On top of a lift's right-hand column we want a cap that carries two range sensors and acts as the lift's upper stop.

Datum: x 0 is the column's inner face, x outward; y 0 is its centre, y forwards; z 0 is the height at which the stop must act. The column fills x 0 to 16, y ±12, and ends at z 11. It has a pilot hole for a 2.9 mm tapping screw in its outer face at y 0, z 5.5. A rack on its rear fills x 0 to 8, y −20 to −8, up to z 22. A pinion and its guard climb behind the column and need x −10 to 8.

The rising guide block fills x −10 to −2, y ±10, and can push with 63 N. A lip of the lift's carriage lies over it at x −10 to −7 and ends 3.5 mm above its top. One sensor looks outward and one forwards. Each has two 2.9 mm screws 20 mm apart, and a plug that runs back from 3 mm above them. A bump may bring 30 N. Two a year.

The cap is a sleeve that slips over the column with 0.2 mm of play, 11 mm deep, under a 4 mm roof. One tapping screw through its outer wall holds it.

The inner wall reaches x −6, so it overlaps the guide block by 4 mm and stops it at z 0. The block's 63 N then bears on the screw through 3 mm of wall: 63 / (2.9 × 3) = 7 MPa, which PETG takes. The block pushes about 22 mm inboard of that wall, so it also tips the cap about the wall's lower edge, 5.5 mm below the screw. That pulls on the screw with up to 63 × 22 / 5.5 = 252 N. Under a 5.5 mm head on the 3.4 mm hole, 14.7 mm², this makes 17 MPa, which PETG takes too.

The sleeve's inner rear corner is cut away for the rack. Above it stand two panels, 8 mm thick, in an L. The side panel starts at x 9, which leaves 1 mm beside the rack and the pinion. Each panel ends 3 mm above its sensor's screws, so the plug passes over the top. A 30 N bump at the front panel's top puts at most some 13 MPa on its joint with the sleeve, which is about 3 mm deep.

I print it upright in PETG, with support under the overhanging panels.

The part in CadQuery (millimetres):

```python
"""Sensor head right."""

import cadquery as cq

CLEAR = {2: 2.4, 2.5: 2.9, 3: 3.4, 4: 4.5, 5: 5.5}  # clearance holes by thread
PILOT = {2.2: 1.9, 2.9: 2.5}  # pilot holes for tapping screws
PRINT_PLAY = 0.2
SENSOR_PITCH = 20
SENSOR_DROP = 3
PILLAR_T = 9
UPRIGHT_W = 24
RACK_UPRIGHT_T = 16  # the column's thickness, along x
GEAR_W = 8
HEAD_SLEEVE_H = 15
HEAD_SOCKET = 11
HEAD_WALL = 3
HEAD_STOP = 6
HEAD_H, HEAD_PANEL_Z, HEAD_PANEL_T, HEAD_X, HEAD_Y, HEAD_SENSOR_Y = 32, 13, 8, (-10, 17), (-30, 20), -15


def both(half):
    return -half, half


def block(x, y, z):
    return (
        cq.Workplane("XY")
        .box(x[1] - x[0], y[1] - y[0], z[1] - z[0], centered=False)
        .translate((x[0], y[0], z[0]))
    )


HEAD_SENSORS = [((HEAD_X[1], HEAD_SENSOR_Y), (1, 0)), ((sum(HEAD_X) / 2, HEAD_Y[1]), (0, 1))]


def sensor_head(top_t):
    """The right-hand form, in the upright's x and y. Its inner wall is the lift's upper stop."""
    socket_x, socket_y = (-PRINT_PLAY, top_t + PRINT_PLAY), both(UPRIGHT_W / 2 + PRINT_PLAY)
    sleeve = block((-HEAD_STOP, socket_x[1] + HEAD_WALL), both(socket_y[1] + HEAD_WALL), (0, HEAD_SLEEVE_H))
    panel = (
        cq.Workplane("XY", origin=(0, 0, HEAD_PANEL_Z))
        .moveTo(HEAD_X[1], HEAD_Y[0])
        .lineTo(HEAD_X[1], HEAD_Y[1])
        .lineTo(HEAD_X[0], HEAD_Y[1])
        .lineTo(HEAD_X[0], HEAD_Y[1] - HEAD_PANEL_T)
        .lineTo(HEAD_X[1] - HEAD_PANEL_T, HEAD_Y[1] - HEAD_PANEL_T)
        .lineTo(HEAD_X[1] - HEAD_PANEL_T, HEAD_Y[0])
        .close()
        .extrude(HEAD_H - HEAD_PANEL_Z)
    )
    screw = (
        cq.Workplane("YZ", origin=(socket_x[1], 0, 0))
        .center(0, HEAD_SOCKET / 2)
        .circle(CLEAR[3] / 2)
        .extrude(HEAD_WALL)
    )
    part = sleeve.union(panel).cut(block(socket_x, socket_y, (0, HEAD_SOCKET))).cut(screw)
    for (x, y), (u, v) in HEAD_SENSORS:
        pilots = (
            cq.Workplane(cq.Plane((x, y, HEAD_H - SENSOR_DROP), (-v, u, 0), (u, v, 0)))
            .rarray(SENSOR_PITCH, 1, 2, 1)
            .circle(PILOT[2.9] / 2)
            .extrude(-PILLAR_T)
        )
        part = part.cut(pilots)
    return part


head = sensor_head(RACK_UPRIGHT_T)

result = head.cut(
    block((-HEAD_STOP, GEAR_W + 0.5), (HEAD_Y[0], 4.5 - UPRIGHT_W / 2), (0, HEAD_SLEEVE_H))  # way for the rack
)
```
